This piece closes the front of a server drive tray electrically, lets air through and ties the tray's front together. 200,000 a year.

Datum: x from the tray's centreline, z up from its underside, y forward from the rear face of a plastic front that is screwed to this piece.
- Plastic front: x −53.2 to 51.3, z 1 to 26.8, two 2.9 mm tapping screws at x −17.8 and 39.5, z 13.9. Its air passages span x −19.5 to 4, 5.5 to 29 and 30.5 to 40.9, 22.4 mm high. Its moulding gate leaves a mark on the rear face at x 4.75, z 13.9.
- Two rails, outer faces at x ±53.2, are spot-welded on behind. Each has a locating hole and slot, 1.9 mm wide, at x ±46, z 4.2 and 21.2.
- Thin spring strips earth the top and right side. They need fixing, and the right one needs 0.9 mm of depth inside the rail's face.
- Hinge lugs sweep the space right of x 42.4, from y 4.3 forward, above z 22.8 and below z 5.
- Two light guides, 1.4 x 2 mm, pass at x −50.7, z 11.9 and 15.9.
- A 4 mm coil spring presses with 5 N at x −40.4, z 13.9.
- Air: 700 mm² or more, no hole over 7 mm long.
- Bay height: 28.5 mm.

The piece has to conduct, weld and carry many small features, so I fold it from 0.8 mm galvanised steel in a progressive die. A wall stands behind the plastic front, with flanges forward at top, bottom and right. The top and bottom flanges box the front in at 27.8 mm overall, 0.7 mm under the bay's ceiling, and are notched for the hinge lugs. The right flange lies at x 52.3, 0.9 mm inside the rail's face, which leaves the depth for the spring strip.

Air passes through 36 square vents of 4.8 mm at 5.6 mm pitch, grouped behind the three passages and left out round the screws. Together they open 810 mm², and each is 6.1 mm across its rounded corners. The two at x 39.45 lap 0.95 mm over the third passage's side wall, so 801 mm² stays clear.

Ten pegs, 1.8 mm in diameter and 0.45 mm high, are half-sheared from the sheet itself. Four locate the rails for welding, one keeps the coil spring, 3.2 mm inside, from straying more than 0.7 mm, and five are peened over the spring strips, so no rivets are needed.

The part in CadQuery (millimetres):

```python
"""Shield. Here y runs to the rear, from 11.2 in front of the plastic front's rear face; x and z are the brief's."""

from math import cos, radians, tan
import cadquery as cq

DRIVE_BASE = 1.7
T, BEND_R = 0.8, 0.65  # sheet thickness, and inside radius of its bends
BEND = BEND_R + T
HEIGHT = DRIVE_BASE + 26.1  # the shield stands as high as the tallest drive
MID = HEIGHT / 2
RAIL_X = 53.2
WEB_X = RAIL_X - T
WALL_Y = 11.2  # front face of the shield's wall
BACK_Y = WALL_Y + T
PILOT_X, PILOT_Z = 46, (4.2, 21.2)  # two pegs of the shield set each rail, in a hole and a slot
SHIELD_FRONT, SIDE_X, SIDE_FRONT, SIDE_HALF = -4.8, 52.3, -1.5, 8.5
VENT_W, VENT_PITCH, VENT_COLUMNS, VENT_ROWS = 4.8, 5.6, (4, 4, 2), 4  # square vents fill each of the bezel's three passages
PEG_D, PEG_H, PEG_HOLE, PEG_HEAD = 1.8, 0.45, 1.9, 2.4  # half-sheared pegs; those in the finger strips are peened flat
TOP_PEG_X, TOP_PEG_Z, SIDE_PEG_Y, SIDE_PEG_Z, TAB_W = (-33, 4.75, 29.75), 23.4, 8.7, (MID - 5, MID + 5), 3.4
PIPE_WINDOW_X, PIPE_WINDOW = -50, (3.8, 2.8)  # one for each light pipe
FOIL = 0.1
SIDE_FOIL = 0.05
BEZEL_X = (-RAIL_X, 51.3)
NOSE_Y = -13.3
RIB_W = 1.5
RIB_X = (-20.25, 4.75, 29.75, 41.65)
KNUCKLE_X = (RIB_X[3] + RIB_W / 2, BEZEL_X[1] - RIB_W)
BOSSES = [(-17.8, MID), (39.5, MID)]
BOSS_HOLE = 3.2
BUTTON_X = -40.4
PIPE_T = 1.4
PIPE_Z = (13.5, 17.5)
PIPE_JOG = 1
PIPE_DROP = sum(PIPE_Z) / 2 - MID
PIPE_TIPS = [(PIPE_JOG + PIPE_T / 2 - WEB_X, z - PIPE_DROP) for z in PIPE_Z]
PIVOT, OPEN = (46.5, -2.5), 51
LUG_R = 3.7


def block(x0, x1, y0, y1, z0, z1):
    """A box between its limits on each axis."""
    return cq.Workplane("XY", origin=(x0, y0, z0)).box(x1 - x0, y1 - y0, z1 - z0, centered=False)


def hinge_pocket(front=NOSE_Y, right=60):
    """Room for the lever's lugs, in plan. The plastic front has the same pocket, whose slanted wall stops the open lever."""
    x, y, a = *PIVOT, radians(OPEN)
    left, back = KNUCKLE_X[0], y + 9.4
    on_wall = lambda u: y + LUG_R / cos(a) + (u - x) * tan(a)
    return [(left, front), (right, front), (right, back), (x + (back - on_wall(x)) / tan(a), back), (left, on_wall(left))]


VENT_X = [rib + (TAB_W + VENT_W) / 2 + i * VENT_PITCH for rib, count in zip(RIB_X, VENT_COLUMNS) for i in range(count)]
VENT_Z = [MID + (j - (VENT_ROWS - 1) / 2) * VENT_PITCH for j in range(VENT_ROWS)]
VENTS = [(x, z) for x in VENT_X for z in VENT_Z if all(abs(x - u) > VENT_W or abs(z - v) > VENT_W for u, v in BOSSES)]
PEGS = [  # on the face that each stands out of, with the foil that it is peened over
    *[(cq.Plane((x, BACK_Y, TOP_PEG_Z), (1, 0, 0), (0, 1, 0)), FOIL) for x in TOP_PEG_X],
    *[(cq.Plane((SIDE_X, SIDE_PEG_Y, z), (0, 1, 0), (1, 0, 0)), SIDE_FOIL) for z in SIDE_PEG_Z],
    *[(cq.Plane((side * PILOT_X, BACK_Y, z), (1, 0, 0), (0, 1, 0)), 0) for side in (1, -1) for z in PILOT_Z],
    (cq.Plane((BUTTON_X, WALL_Y, MID), (1, 0, 0), (0, -1, 0)), 0),  # seat of the catch spring
]


def peg(face, foil):
    """As half-sheared, or peened to a head over a foil."""
    if not foil:
        return cq.Workplane(face).circle(PEG_D / 2).extrude(PEG_H)
    head = foil + (PEG_H * PEG_D**2 - foil * PEG_HOLE**2) / PEG_HEAD**2
    neck = cq.Workplane(face).circle(PEG_HOLE / 2).extrude(foil)
    return neck.union(cq.Workplane(face).workplane(offset=foil).circle(PEG_HEAD / 2).extrude(head - foil))


staked = True

# wall with its top and bottom flanges
shield = block(-RAIL_X, SIDE_X, SHIELD_FRONT, BACK_Y, 0, HEIGHT).edges("|X and >Y").fillet(BEND)
shield = shield.cut(block(-RAIL_X, SIDE_X, SHIELD_FRONT, WALL_Y, T, HEIGHT - T).edges("|X and >Y").fillet(BEND_R))

# openings in the wall
wall = cq.Workplane("XZ", origin=(0, BACK_Y, 0))
shield = (
    shield.cut(block(SIDE_X - BEND - 1, SIDE_X, WALL_Y, BACK_Y, MID - SIDE_HALF - 1, MID + SIDE_HALF + 1))
    .cut(wall.pushPoints(VENTS).rect(VENT_W, VENT_W).extrude(T, combine=False).edges("|Y").fillet(T))
    .cut(wall.pushPoints([(PIPE_WINDOW_X, z) for _, z in PIPE_TIPS]).rect(*PIPE_WINDOW).extrude(T, combine=False).edges("|Y").fillet(0.4))
    .cut(wall.pushPoints(BOSSES).circle(BOSS_HOLE / 2).extrude(T, combine=False))
    .cut(wall.pushPoints([(RIB_X[1], MID)]).circle(PEG_HOLE / 2).extrude(T, combine=False))  # room for the mark of the bezel's gate
)
shield = shield.cut(cq.Workplane("XY").polyline(hinge_pocket()).close().extrude(HEIGHT))

# side, folded from the wall
low, high = MID - SIDE_HALF, MID + SIDE_HALF
side = block(SIDE_X - BEND - 1, SIDE_X, SIDE_FRONT, BACK_Y, low, high).edges("|Z and >X and >Y").fillet(BEND)
side = side.cut(block(SIDE_X - BEND - 1, SIDE_X - T, SIDE_FRONT, WALL_Y, low, high).edges("|Z and >X and >Y").fillet(BEND_R))
shield = shield.union(side)

for face, foil in PEGS:
    shield = shield.cut(cq.Workplane(face).workplane(offset=-T).circle(PEG_D / 2).extrude(PEG_H))
    shield = shield.union(peg(face, foil if staked else 0))

result = shield
```
